- Carries an upright rotary table on a milling machine. Datum: the plate's centre, x across, y to the rear.
- The table's foot covers x -98.5 to 108.5 and y -52 to 50. Two M10 bolts hold it at x ±75, y -32, and reach 11 mm below its sole.
- The machine has 14 mm T-slots along y at x ±63. M12 bolts stand in them already and must be reachable in front of and behind the foot.
- A handwheel beside the foot reaches 6 mm below its sole and needs at least 5 mm of air when the unit is set down on a bench.
- The M10 bolts pull up to 2.2 kN each.
- Coolant and chips; handled often.
- 400 a year.

The plate has to lift the foot by at least 11 mm and hold two M10 threads. I take 20 mm flat bar in S235: the bolts get 11 mm of thread, more than their diameter, and end 9 mm above the machine's table. At 2.2 kN each, mild steel is enough.

The outline is 250 × 150 mm. Slots 14 mm wide and 22 mm deep open to the front and rear edges at x ±63, so bolts that already stand in the T-slots slide into them from both ends. They end 53 mm from the centre line, just outside the foot. The front edge also has a third slot at x 95 and a notch 61 mm wide with 5 mm corner radii.

The outline is milled with round cutters. Both faces get a 0.5 mm chamfer all round, and the upright corners a 1 mm radius, because people carry the plate by its edges.

The part in build123d (millimetres):

```python
"""Adapter plate."""

from build123d import *

EDGE = 0.5
PLATE_L, PLATE_W, PLATE_T = 250, 150, 20
PLATE_Y = 54
PLATE_SLOT_W, PLATE_SLOT_L, FRONT_SLOTS = 14, 22, (-63, 63, 95)
REAR_SLOTS = FRONT_SLOTS[:2]
NOTCH_X, NOTCH_W, NOTCH_R = 3, 61, 5
BOLT_SPAN, BOLT_Y = 150, 22


def plate_outline():
    with BuildSketch() as outline:
        Rectangle(PLATE_L, PLATE_W)
        with Locations([(x, -PLATE_W / 2) for x in FRONT_SLOTS] + [(x, PLATE_W / 2) for x in REAR_SLOTS]):
            SlotOverall(2 * PLATE_SLOT_L, PLATE_SLOT_W, rotation=90, mode=Mode.SUBTRACT)
        with Locations((NOTCH_X, -PLATE_W / 2)):
            RectangleRounded(NOTCH_W, 2 * PLATE_SLOT_L, NOTCH_R, mode=Mode.SUBTRACT)
        front, *_, rear = outline.vertices().group_by(Axis.Y)
        fillet(front + rear, 2 * EDGE)
    return outline.sketch


PLATE_HOLES = [(side * BOLT_SPAN / 2, BOLT_Y - PLATE_Y) for side in (-1, 1)]

with BuildPart() as plate:
    extrude(plate_outline(), PLATE_T)
    chamfer(plate.faces().filter_by(Axis.Z).edges(), EDGE)
    with Locations(PLATE_HOLES):
        Hole(10 / 2)

result = plate.part
```
